Each scaffold clamp has two cross pivots, and one pin should serve both. A coupler has two clamps, and 200,000 couplers a year make 800,000 pins.

- Holes: 10.4 mm, drilled before galvanising with 70 microns of zinc.
- Pivot A: a bolt's eye 14 mm wide, between forged ears that stand about 16 mm apart at the pin and are about 9 mm thick.
- Pivot B: a lug 14.5 mm wide in a fork of 15.2 mm.
- Over their outer flanks, zinc included, the ears measure up to about 35.9 mm and the fork 35.7 mm. The fork must not be pinched: both pivots swing freely by hand.
- Load: 18 kN across the pin at A, 17 kN at B, at every tightening.
- The pin must never come out, though the clamp is thrown about outdoors.

Pivot A decides the pin. Half the load, 9 kN, acts about 9.1 mm from its balancing half in the eye, so the pin bends with 82 Nm. A 10 mm shank, which has about 0.25 mm of play in a galvanised 10.4 mm hole, then sees 830 MPa. Soft steel would take a bend, so I use boron steel 23MnB4 with an induction hardened shank.

It must also be permanent, so it is a rivet: cold headed with one flat head, and a tail left soft to be formed in assembly. Head and tail are 14 mm across and 3.5 mm thick, which gives a ledge of 1.8 mm round the hole. They only keep the pin in.

The shank is 35.8 mm between them, 0.1 mm over the fork, so the fork is not pinched on its lug. The ears may touch the heads, but the eye still turns freely between them. The tail's outer edge is chamfered 1.5 mm and the head's is rounded. Zinc plating is thin enough to keep the fit.

CAD program (OpenSCAD, mm):

```openscad
// Pivot rivet.

$fn = 96;

GRIP = 35.8;
PIVOT_RIVET = [[14, 3.5], [10, GRIP], [14, 3.5]];  // [diameter, length] of head, shank, tail
HEAD_R = 0.8;
TAIL_CHAMFER = 1.5;

eps = 0.01;

// A disc on z = 0 with its lower edge rounded.
module rounded_head(d, h, r) {
    rotate_extrude()
        hull() {
            square([d / 2 - r, h]);
            translate([0, r]) square([d / 2, h - r]);
            translate([d / 2 - r, r]) circle(r);
        }
}

// A disc on z = 0 with its upper edge chamfered.
module chamfered_tail(d, h, c) {
    hull() {
        cylinder(d = d, h = h - c);
        cylinder(d = d - 2 * c, h = h);
    }
}

// A rivet along z, with the middle of its shank at the origin and its made head below.
module rivet(head, shank, tail) {
    z = -shank[1] / 2 - head[1];

    translate([0, 0, z])
        rounded_head(head[0], head[1], HEAD_R);

    cylinder(d = shank[0], h = shank[1] + 2 * eps, center = true);

    translate([0, 0, shank[1] / 2])
        chamfered_tail(tail[0], tail[1], TAIL_CHAMFER);
}

rivet(PIVOT_RIVET[0], PIVOT_RIVET[1], PIVOT_RIVET[2]);
```
